Two of these stand either side of a lifting column and carry its guide rails. 600 a year.

Datum: the lift's axis and the floor. The part described stands on the +y side.

- The rail's back lies on the plane y = 128. It is 23 wide, centred on x = 0, from z = 255 to 1,130, and tapped M6 from behind at z = 272.5 and every 60 above, 15 times. It must be straight and return to its place after a change.
- The part stands on a foot plate at z = 225.
- Flat plates close front and back at x = ±90. Their M6 screws are at y = 154, z = 275 to 1,135, every 215.
- M6 studs pass right through along x at y = 142, z = 380 and 1,030.
- End stops are screwed to the plane y = 128 with M8 at x = ±11, z = 238 and 1,147.
- Two carriages, 150 apart, each push or pull the rail with 2.8 kN.
- Room: y below 175, z below 1,165.

A channel suits this place. Its web backs the rail, its flanges meet the two closing plates and make a box with the other side, and its open side lets a driver reach every rail screw. 180 x 44 x 6 isn't a stock rolled size, so I fold it from 6 mm S235 plate, press it straight within 0.3 mm and saw it to 933 mm, from z = 225 to 1,158. The program draws the bends sharp. With a 6 mm inner radius they end at y = 139.6: the rail's seat lies well clear of them, but the stud holes start at y = 138.2, so I drill those after folding.

Folded steel isn't flat enough for a rail. A strip 44 wide is ground 0.4 deep to y = 128, which leaves 5.6 mm of web.

The 15 rail holes have clearance, so they can't hold the rail straight. Three reamed 5 mm holes at x = −14 take pins, and the rail is pushed against them before it is tightened.

Each flange has five M6 threads for the closing plates; the 6 mm wall gives six turns. The stud holes are 7.6 mm, because a long stud must find its way through four walls. Four 9 mm holes take the end stops' screws.

The part in CadQuery (millimetres):

```python
"""Upright. Channel with a ground seat for a size 25 rail."""

import cadquery as cq

CLEAR = {3: 3.4, 4: 4.5, 5: 5.5, 6: 6.6, 8: 9, 10: 11}
DECK_TOP = 198
STROKE = 635
MAST_PLATE = (204, 344, 15)
MAST_FOOT = (180, 50, 12)
MAST_TOP = DECK_TOP + MAST_PLATE[2]
COLUMN = 160
BLOCK_PAD = (90, 12, 240)
BLOCK_Z = (300, 450)
GUIDE_HIGH = 36
PAD_FOOT, BUFFER = (sum(BLOCK_Z) - BLOCK_PAD[2]) / 2, (40, 9, 8)
RAIL_FOOT, RAIL_TOP, RAIL_HALF = PAD_FOOT, PAD_FOOT + BLOCK_PAD[2] + STROKE, 11.5
RAIL_Y = COLUMN / 2 + BLOCK_PAD[1] + GUIDE_HIGH
UPRIGHT, UPRIGHT_FOOT, UPRIGHT_TOP, RAIL_SEAT = (180, 44, 6), MAST_TOP + MAST_FOOT[2], 1158, (44, 0.4)
UPRIGHT_Y = RAIL_Y - RAIL_SEAT[1]
STOP = (40, 45, 18)
TIE_Y = 154
RAIL_SCREW_Z = [RAIL_FOOT + 17.5 + 60 * k for k in range(15)]
RAIL_PIN = 5
RAIL_PIN_Z = [z + 30 for z in RAIL_SCREW_Z[::6]]
STOP_Z = (RAIL_FOOT - BUFFER[2] - STOP[2] / 2, RAIL_TOP + BUFFER[2] + STOP[2] / 2)
TIE_SCREW_Z = [275 + 215 * k for k in range(5)]
COVER_POST_Y = 142
COVER_POST_Z = (380, 1030)


def stop_screws(z):
    return [(x, z) for x in (-11, 11)]


def rail_pins():
    """The rail is pushed against them."""
    return [(-RAIL_HALF - RAIL_PIN / 2, z) for z in RAIL_PIN_Z]


def tie_screws():
    return [(TIE_Y, z) for z in TIE_SCREW_Z]


def cover_screws():
    """For the long M6 studs that pass right through along x."""
    return [(COVER_POST_Y, z) for z in COVER_POST_Z]


wide, deep, wall = UPRIGHT
high = UPRIGHT_TOP - UPRIGHT_FOOT
foot = cq.Workplane("XY", origin=(0, UPRIGHT_Y, UPRIGHT_FOOT))
on_floor = (True, False, False)

channel = (
    foot.box(wide, deep, high, centered=on_floor)
    .cut(foot.box(wide - 2 * wall, deep, high, centered=on_floor).translate((0, wall, 0)))
    .cut(foot.box(RAIL_SEAT[0], RAIL_SEAT[1], high, centered=on_floor))
)

result = (
    channel
    .faces("<Y").workplane(origin=(0, 0, 0))
    .pushPoints([(0, z) for z in RAIL_SCREW_Z]).hole(CLEAR[6])
    .pushPoints([p for z in STOP_Z for p in stop_screws(z)]).hole(CLEAR[8])
    .pushPoints(rail_pins()).hole(RAIL_PIN)
    .faces(">X").workplane(origin=(0, 0, 0))
    .pushPoints(tie_screws()).hole(6)
    .pushPoints(cover_screws()).hole(CLEAR[6] + 1)
)
```
